When a toy quadcopter of about 100 g flies level into a wall, this piece should meet it before the propeller does. There is one at each corner, 400,000 a year, and owners replace it without tools. Take the rotor axis as z and outward along the arm as +x; walls can come from anywhere within 45° of +x. The propeller has a radius of 61.8 mm, and its blades sweep no lower than z = 20.8, or z = 22 beyond 40 mm radius. The pod is a drum of 12 mm radius, open to +x from z = 0 to 3.2. Inside it two 1 mm ribs cross at x = 6.4 and −2.6, with windows at y = ±2.8 to 7.3 and ±4.5 to 7.2; on the +y side the outer window starts at 1.5. Toward a wall at 45° there is room for 84 mm from the axis.

This piece has to bend and spring back, so it is PP, injection moulded. A loop of two legs and a bow weighs about 2 g, roughly half of what a full ring would.

The bow reaches 74.7 mm straight out. At 45° the rounded corner still reaches 67.1 mm, about 5 mm more than the blade. The legs leave the pod low and climb 15.7 mm to the bow, passing about 7 mm under the blades. They are 3.9 mm wide and 3 mm thick, with 1.2 mm edge radii, and widen into a collar round the pod, where the bending is greatest.

Two tongues slide through both ribs, and their barbs overlap the edges of the inner one's windows by 0.5 mm. Sloped faces let them go at a firm pull. A fin on one tongue fits only the wider window, so the guard can't go in upside down.

The gate is at the bow, which puts the weld line away from the part that gets hit.

The model, in build123d:

```python
"""Guard."""

import functools
import math
from build123d import *

WALL = 1.0
PLAY = 0.1
POD_R = 12
GUARD_REACH, GUARD_BOW_W, GUARD_LEG_W, GUARD_H, GUARD_EDGE_R = 74.7, 4.7, 3.9, 3.0, 1.2
GUARD_ROOT, GUARD_SPREAD, GUARD_CORNER_R, GUARD_COLLAR_R = (12, 8.3), 24.5, 11.5, 14.5
GUARD_FLARE_X, GUARD_FLARE_W, GUARD_FLARE_R, GUARD_CROTCH_R = 6.6, 21.6, 12, 3  # the legs blend into the pod and into the collar
GUARD_RISE = [(15, 0), (25, 0.6), (35, 2.5), (44, 6), (52, 10.7), (59, 14.2), (68, 15.7)]
TONGUE = [(11.6, 3.0), (5.6, 3.0), (-2.0, 4.6), (-3.2, 4.6), (-3.6, 4.0), (-4.0, 4.0), (-5.8, 4.9), (-5.8, 6.2), (-2.0, 6.5), (5.6, 7.1), (9.6, 7.1)]
KEY = [(11.6, 3.0), (3.6, 3.0), (3.6, 1.7), (11.6, 1.7)]  # a fin on one tongue; upside down it meets the outer rib before the barbs catch


def polar(r, degrees):
    return r * math.cos(math.radians(degrees)), r * math.sin(math.radians(degrees))


def guard_wedge(grow):
    """The wedge between the middle lines of the guard's legs, widened by grow."""
    along, out = Vector(polar(1, GUARD_SPREAD)), Vector(polar(1, GUARD_SPREAD + 90))
    near, far = (Vector(GUARD_ROOT) + out * grow + along * s for s in (-10, 90))
    return Face(Wire.make_polygon([(near.X, -near.Y), (far.X, -far.Y), (far.X, far.Y), (near.X, near.Y)]))


def guard_sweep(low, high):
    """The guard's side view between two heights over its rise."""
    (x0, z0), (x1, z1) = GUARD_RISE[0], GUARD_RISE[-1]
    with BuildSketch(Plane.XZ) as view:
        with BuildLine():
            for dz in (low, high):
                Spline(*[(x, z + dz) for x, z in GUARD_RISE], tangents=((1, 0), (1, 0)))
            Polyline((x0, z0 + low), (-40, z0 + low), (-40, z0 + high), (x0, z0 + high))
            Polyline((x1, z1 + low), (120, z1 + low), (120, z1 + high), (x1, z1 + high))
        make_face()
    return view.sketch


@functools.cache
def make_guard():
    with BuildSketch() as window:
        add(guard_wedge(-GUARD_LEG_W / 2))
        Circle(GUARD_REACH - GUARD_BOW_W, mode=Mode.INTERSECT)
        Circle(GUARD_COLLAR_R, mode=Mode.SUBTRACT)
        fillet([v for v in window.vertices() if v.X > GUARD_REACH / 2 and abs(v.Y) > 1], GUARD_CORNER_R - 2)
        fillet([v for v in window.vertices() if v.X < GUARD_COLLAR_R and abs(v.Y) > 1], GUARD_CROTCH_R)
    with BuildSketch() as loop:
        add(guard_wedge(GUARD_LEG_W / 2))
        Circle(GUARD_REACH, mode=Mode.INTERSECT)
        Rectangle(GUARD_REACH / 2, GUARD_FLARE_W, align=(Align.MIN, Align.CENTER))
        fillet([v for v in loop.vertices() if v.X > GUARD_REACH / 2 and abs(v.Y) > 1], GUARD_CORNER_R + 2)
        fillet([v for v in loop.vertices() if GUARD_FLARE_X < v.X < GUARD_REACH / 2], GUARD_FLARE_R)
        add(window.sketch, mode=Mode.SUBTRACT)
    with BuildSketch() as skirt:
        Circle(POD_R + PLAY)
        Rectangle(2 * GUARD_FLARE_X, 2 * POD_R)
        add(guard_wedge(GUARD_LEG_W / 2), mode=Mode.SUBTRACT)
        Circle(POD_R - WALL)
    with BuildPart() as guard:
        extrude(loop.sketch, 25, both=True)
        extrude(guard_sweep(0, GUARD_H), 40, both=True, mode=Mode.INTERSECT)
        sides = [f for f in guard.faces() if abs(f.normal_at().Z) < 0.01]
        rims = [e for f in sides for e in f.edges() if abs(e.tangent_at(0.5).Z) < 0.9 and (e @ 0.5).X > 1]
        fillet(rims, GUARD_EDGE_R)
        extrude(skirt.sketch, GUARD_H, mode=Mode.SUBTRACT)
        with BuildSketch():
            Polygon(*TONGUE[::-1], align=None)
            mirror(about=Plane.XZ)
            Polygon(*KEY, align=None)
        extrude(amount=GUARD_H)
        chamfer(guard.edges().filter_by(lambda e: abs(e.tangent_at(0.5).Z) < 0.1).group_by(Axis.X)[0], 0.4)
    return guard.part


result = make_guard()
```
